A glue syringe is held upright on a dispensing head and changed several times a shift. This is the removable front half of its clamp.

Datum: the barrel's axis.
- The barrel is thin polypropylene, 25 mm in diameter. It must not slip or turn, and must not be crushed however hard the screws are tightened. A squeeze of up to 0.5 mm across the diameter is safe.
- The fixed half has a matching half bore, 25 mm tall and 44 mm wide. Its flat face lies 0.2 mm behind the axis.
- That face has two M4 threads, 10 mm deep, 17.5 mm either side of the axis at mid-height. Knurled thumb screws, 25 mm long under a 16 mm head, go into them and need at least 6 mm of thread.
- Taken off by hand, often with glue on the fingers, and wiped with solvent.
- Moves with the head, so keep it light.
- 100 a year.

The barrel must be safe from a strong hand, so the cap stops on metal. Its half bore has the barrel's own 25 mm diameter, and its flat face stands 0.2 mm in front of the axis. With the fixed half's 0.2 mm that leaves a 0.4 mm gap. Tightening closes the gap, squeezes the barrel by that much and then goes no further.

Height and width follow the fixed half, 25 x 44 mm, so the grip is even over the full height. The front face lies 17 mm from the axis. This leaves 4.5 mm of metal over the barrel and puts 8 mm of each thumb screw into the other half.

The 4.5 mm screw holes keep 2.75 mm of wall to the bore. The heads are 19 mm apart, with room for fingers between them.

It is milled on end from aluminium 6061, which is light and stands solvent, then anodised. A moulded cap would need a tool that 100 a year can't pay for.

The part in CadQuery (millimetres):

```python
"""Clamp cap, drawn lying down: the barrel's axis is the x axis, and z points to the front."""

import cadquery as cq

SYRINGE_D = 25
CLAMP_H = 25
CLAMP_W = 44
CLAMP_GAP = 0.4
CLAMP_HOLES = [(0, -17.5), (0, 17.5)]
CLEAR = {3: 3.4, 4: 4.5, 5: 5.5, 6: 6.6, 8: 9, 10: 11}

barrel = cq.Workplane("YZ").circle(SYRINGE_D / 2).extrude(CLAMP_H / 2, both=True)

result = (
    cq.Workplane("XY", origin=(0, 0, CLAMP_GAP / 2))
    .box(CLAMP_H, CLAMP_W, 17 - CLAMP_GAP / 2, centered=(True, True, False))
    .cut(barrel)
    .faces(">Z")
    .workplane(origin=(0, 0, 17))
    .pushPoints(CLAMP_HOLES)
    .hole(CLEAR[4])
)
```
